- Holds two code readers on a mobile robot's centre line, one looking at the floor and one at the pallet above; 400 a year.
- Heights are from the floor; y is from the robot's centre.
- Frame bar, standing on the floor plate: front face at y 50, height 33 to 81. It offers M8 threads at x -14, height 50 and x 14, height 70, and 8 mm dowel holes at the two opposite corners.
- Readers: 60 mm cubes but 50 high, 220 g each, with backs at y 30. Two M5 threads, 30 apart, at heights 135 and 225.
- A lift platform with a 140 mm round hole travels up and down past the upper reader.
- Readers must come back to the same place after service, without realigning.

Bar and readers stand 20 mm apart, so a 20 mm thick flat bar fills the gap and needs no spacers. The post is 50 mm wide; its far corners lie 56 mm from the centre, which leaves 14 to the platform's hole.

It runs from height 40 to 245, clear of the floor plate and just past the upper reader's screws. Two dowels set position and angle and two M8 screws only clamp. They sit crosswise in a 28 x 20 pattern, so a refitted post returns to its place.

The bar is sawn from 6061, then drilled and reamed in one jig, which ties the readers' holes and pins to the dowels. The readers' screws pass through from behind in 5.5 mm holes. Their play alone would let a reader that was taken off the post come back up to 1 degree askew, which is about 2 mm at the code. So each reader has two 4 mm pins, at x -20 and 20, at height 162 above the lower reader and 198 below the upper one. The pins are 16 long and pressed into reamed holes until 6 stand out of the front face; each reader is pressed against its pins and always to the same side while its screws are tightened.

The model, in FreeCAD:

```python
"""Camera post: x runs across, y is the height above the floor, z = 0 lies on the frame bar and z points to the readers."""

import FreeCAD as App
import Part
from FreeCAD import Vector

CLEAR = {3: 3.2, 5: 5.5, 6: 6.6, 8: 9, 10: 11}
DOWEL_D = 8
CAMERA_H = 50
CAMERA_HOLES = 30
CAMERA_PIN_D, CAMERA_PINS = 4, 40  # two pins, so far apart, set each reader's angle
DOWN_CAMERA_Z, UP_CAMERA_Z = 110, 250  # 110 from the floor, and from a pallet's underside at 360
POST_W, POST_T, POST_Z = 50, 20, (40, 245)
POST_SCREWS, POST_DOWELS = [(-14, 50), (14, 70)], [(14, 50), (-14, 70)]


def two(width, x=0, y=0):
    return [(x - width / 2, y), (x + width / 2, y)]


POST_CAMERA_HOLES = two(CAMERA_HOLES, 0, DOWN_CAMERA_Z + CAMERA_H / 2) + two(CAMERA_HOLES, 0, UP_CAMERA_Z - CAMERA_H / 2)
# The pins touch the lower reader's top and the upper reader's underside
POST_PINS = two(CAMERA_PINS, 0, DOWN_CAMERA_Z + CAMERA_H + CAMERA_PIN_D / 2) + two(CAMERA_PINS, 0, UP_CAMERA_Z - CAMERA_H - CAMERA_PIN_D / 2)

post = Part.makeBox(POST_W, POST_Z[1] - POST_Z[0], POST_T, Vector(-POST_W / 2, POST_Z[0], 0))
holes = []
for places, d in ((POST_SCREWS, CLEAR[8]), (POST_DOWELS, DOWEL_D), (POST_CAMERA_HOLES, CLEAR[5]), (POST_PINS, CAMERA_PIN_D)):
    for x, y in places:
        holes.append(Part.makeCylinder(d / 2, POST_T + 2, Vector(x, y, -1)))

result = post.cut(holes)
Part.show(result)
```
